- The part turns a robot arm about an upright axis, ±90 degrees, and carries the arm's two shoulder servos.
- Datum: the yaw axis, at the yaw servo's mid-height.
- Above: a driven hub, top face at +32 mm, with six M3 and two 4 mm dowels on a 22 mm circle.
- Below: a flanged bearing, 16 mm outside; its flange's lower face is at −26.5 mm.
- Between them stands the servo with its bearing plate, up to 22.5 mm ahead of the axis. Plates and screw heads on the servo's flanks reach 24.7 mm to each side.
- Ahead: both shoulder servos' flat flanks lie 30 mm from the axis. M3 threads at ±8 and ±38 mm across, at +5.5 and −14.5 mm.
- A sleeve's hem is taped on at both sides, 58 mm out, from +12 mm upward.
- Loads: 13 N m peak about the axis; about 10 N m of tilt from arm and load.
- Yearly need: 1.

The arm's tilt has to go into two bearings, above and below the servo, so the part is a fork. Milled from solid it would be mostly chips. I cut it from 3 mm 5052 sheet and bend it twice.

The cheeks lie 58.5 mm apart inside. The upper one has the hub's hole pattern and the lower one a reamed seat for the bearing. Both narrow to a 16 mm radius round the axis. At peak torque each dowel carries 13 / 0.022 = 590 N, which is 49 MPa on 3 by 4 mm of sheet. The dowels' holes are 4.1 mm, so that retaining compound takes up the scatter of the holes.

The web is 88 mm wide, to reach the outer servo screws. Its inner face is 27 mm from the axis. It clears the bearing plate by 4.5 mm, and at the ends of the swing the screw heads on the servo's flanks by 2.3 mm, less the 1.65 mm heads of its own screws. Two ears in the same sheet reach out to 58 mm for the sleeve's hem. The bearing's seat and the two dowels' holes are masked before powder coating: 0.06 mm of powder on the wall would close a 4.1 mm hole to 3.98 mm, and the compound has to grip bare metal.

The part in FreeCAD (millimetres):

```python
"""Yaw yoke, drawn from the brief's datum with x up, y to the left and -z ahead. YAW_YOKE_AT is its place in the robot, where z is up."""

import math
import FreeCAD as App
import Part
from FreeCAD import Vector

UP = Vector(0, 0, 1)
DOWN = Vector(0, 0, -1)
LEFT = Vector(1, 0, 0)
AFT = Vector(0, 1, 0)
SIDES = (-1, 1)


def circle_of(d, count, z, start=45):
    return [(d / 2 * math.cos(a), d / 2 * math.sin(a), z) for a in (math.radians(start + 360 * k / count) for k in range(count))]


PLATE = 3
COVER = 5
CLEAR = {2: 2.2, 2.5: 2.9, 3: 3.4, 4: 4.5, 5: 5.5, 6: 6.6, 10: 10.5}
PRESS_FIT = 0.01
BIG_W = 40
BIG_H = 46
BIG_HORN = 26.5
BIG_PCD = 22
BIG_SIDE_HOLES = [(u, w) for u in (22.5, 42.5) for w in (-15, 15)]
HORN_HOLES = [p for k, p in enumerate(circle_of(BIG_PCD, 8, 0, 0)) if k % 4]
DOWEL_D = 4
HORN_DOWELS = circle_of(BIG_PCD, 2, 0, 0)
DOWEL_SEAT = DOWEL_D + 0.1
IDLER_SEAT = 16 - PRESS_FIT
YAW_PLATE_T = 8
YAW_PLATE_TOP = BIG_H / 2 + YAW_PLATE_T
YAW_HUB_TOP = YAW_PLATE_TOP + 1

YAW_Y, YAW_Z, SHOULDER_REACH, SHOULDER_Z = -252, 825, 50, 853
YOKE_R = 16
YAW_WEB_SCREWS = [
    Vector(s * (BIG_H / 2 + w), YAW_Y - SHOULDER_REACH + BIG_W / 2 + PLATE, SHOULDER_Z - u)
    for s in SIDES for u, w in BIG_SIDE_HOLES
]
SLEEVE_EAR = [(12, 0), (12, 58), (24, 57.7), (42, 55), (42, 47), (23, 47), (23, 0)]  # up from the yaw servo's middle, and out


def holes(points, d, depth, way):
    """Cylinders that run from points along a direction."""
    return [Part.makeCylinder(d / 2, depth, p, way) for p in points]


def bend_radius(t):
    return {PLATE: 4, COVER: 6.5}.get(t, t)


def round_bends(solid, z, radius):
    """Rounds the edges along y at height z."""
    edges = [
        e for e in solid.Edges
        if all(abs(v.Z - z) < 1e-6 for v in e.Vertexes)
        and abs(e.Vertexes[0].X - e.Vertexes[-1].X) < 1e-6
    ]
    return solid.makeFillet(radius, edges)


def yoke(right, left, web, half, t=PLATE, driven=(1,)):
    """A bent fork along -z from its joint, between two inner faces: cheeks round the joint that run to a web of the given half width. A cheek that isn't driven seats the idler."""
    flanks_, shoulder = (right - t, left + t), web - t - bend_radius(t) - 2
    x = flanks_[0]
    reach = math.atan2(-shoulder, half) + math.acos(YOKE_R / math.hypot(half, shoulder))
    tangent = (YOKE_R * math.cos(reach), YOKE_R * math.sin(reach))
    sides = Part.makePolygon([
        Vector(x, tangent[0], tangent[1]),
        Vector(x, half, -shoulder),
        Vector(x, half, -web),
        Vector(x, -half, -web),
        Vector(x, -half, -shoulder),
        Vector(x, -tangent[0], tangent[1]),
    ])
    top = Part.Arc(
        Vector(x, -tangent[0], tangent[1]),
        Vector(x, 0, YOKE_R),
        Vector(x, tangent[0], tangent[1]),
    ).toShape()
    block = Part.Face(Part.Wire(sides.Edges + [top])).extrude(Vector(flanks_[1] - flanks_[0], 0, 0))
    block = round_bends(block, -web, bend_radius(t) + t)

    gap = Part.makeBox(left - right, 2 * half + 2, web - t + YOKE_R + 1, Vector(right, -half - 1, t - web))
    fork = block.cut(round_bends(gap, t - web, bend_radius(t)))

    cuts = []
    for s, x in zip(SIDES, flanks_):
        way = Vector(-s, 0, 0)
        if s in driven:
            cuts += holes([Vector(x, v, u) for u, v, _ in HORN_HOLES], CLEAR[3], t, way)
            cuts += holes([Vector(x, v, u) for u, v, _ in HORN_DOWELS], DOWEL_SEAT, t, way)
        else:
            cuts += holes([Vector(x, 0, 0)], IDLER_SEAT, t, way)
    return fork.cut(cuts)


YAW_YOKE_AT = App.Placement(Vector(0, YAW_Y, YAW_Z), App.Rotation(UP, LEFT, AFT))

web = SHOULDER_REACH - BIG_W / 2
fork = yoke(-BIG_HORN, YAW_HUB_TOP, web, BIG_H - 2)
ears = []
for s in SIDES:  # ears for the sleeve's hem
    corners = [Vector(u, s * v, -web) for u, v in SLEEVE_EAR]
    ears.append(Part.Face(Part.makePolygon(corners + corners[:1])).extrude(Vector(0, 0, PLATE)))
fork = fork.fuse(ears).removeSplitter()
fork = fork.cut(holes([YAW_YOKE_AT.inverse().multVec(p) for p in YAW_WEB_SCREWS], CLEAR[3], PLATE, DOWN))

result = fork
Part.show(result)
```
